A motor with a 16 k6 shaft end has to drive pulleys bored 24, and this part bridges the two. Count from the step where the 16 mm diameter begins: the shaft runs out to 37, and its 5 mm wide key lies from 11.5 to 36.5 with its top 10.0 from the axis. The pulley's hub is 45 long and sits between 2 and 47. It is turned by a round-ended key, 5 wide and 34 long, which lies from 8.5 to 42.5 and is let in 2.5 deep. Peak torque is 11.1 N m in both directions, and the belt pulls with 420 N at 17 from the step. Indoor use; 10,000 a year.

Only 4 mm of radius lies between shaft and pulley, and both keys want room in it. The inner keyway reaches 10.3 from the axis and the floor of the outer one lies at 9.5, so in line they would break into each other. I set them 90° apart. That leaves 1.5 under the outer keyway and 1.4 at the corners of the inner one.

C45 takes the key pressure easily: at peak the shaft's key carries 1390 N, about 33 MPa. The piece is turned and its bore reamed to 16.03, a sliding fit on the shaft; retaining compound then takes up the play. The inner keyway is broached right through at 5.02 wide, and the outer one is milled. A length of 48.5 supports the whole hub and overhangs the shaft by 11.5, while the belt pull stays over the shaft. The ends have 0.5 chamfers.

CAD program (CadQuery, mm):

```python
"""Shaft sleeve. It adapts the 16 shaft to a hub of 24. Its outer end is at z = 0."""

import cadquery as cq

LEAD_IN = 0.5
SHAFT_D = 16
KEY_W = 5
HUB_KEYWAY = 2.3
HUB_KEYWAY_W = KEY_W + 0.02
SLEEVE_D, SLEEVE_L, SLEEVE_BORE = 24, 48.5, SHAFT_D + 0.03  # reamed F7, since the shaft end is a standard size
SLEEVE_KEYWAY = (34, 25.5, 2.5)  # length, middle from the rear face, depth


def half_section(points):
    """A sketch of (diameter, z) corners, to revolve about z."""
    return cq.Workplane("XZ").polyline([(d / 2, z) for d, z in points]).close()


def chamfered_ring(outside, bore, length, edge):
    return [(bore, edge), (bore + 2 * edge, 0), (outside - 2 * edge, 0), (outside, edge), (outside, length - edge), (outside - 2 * edge, length), (bore + 2 * edge, length), (bore, length - edge)]


SLEEVE_OUTLINE = chamfered_ring(SLEEVE_D, SLEEVE_BORE, SLEEVE_L, LEAD_IN)

length, middle, depth = SLEEVE_KEYWAY
hub_keyway = cq.Workplane("XY").box(SHAFT_D / 2 + HUB_KEYWAY, HUB_KEYWAY_W, SLEEVE_L, centered=(False, True, False))
sleeve_keyway = (
    cq.Workplane("XZ")
    .workplane(offset=SLEEVE_D / 2)
    .center(0, SLEEVE_L - middle)
    .slot2D(length, KEY_W, 90)
    .extrude(-depth)
)
sleeve = (
    half_section(SLEEVE_OUTLINE)
    .revolve(360, (0, 0, 0), (0, 1, 0))
    .cut(hub_keyway)
    .cut(sleeve_keyway)
)

result = sleeve
```
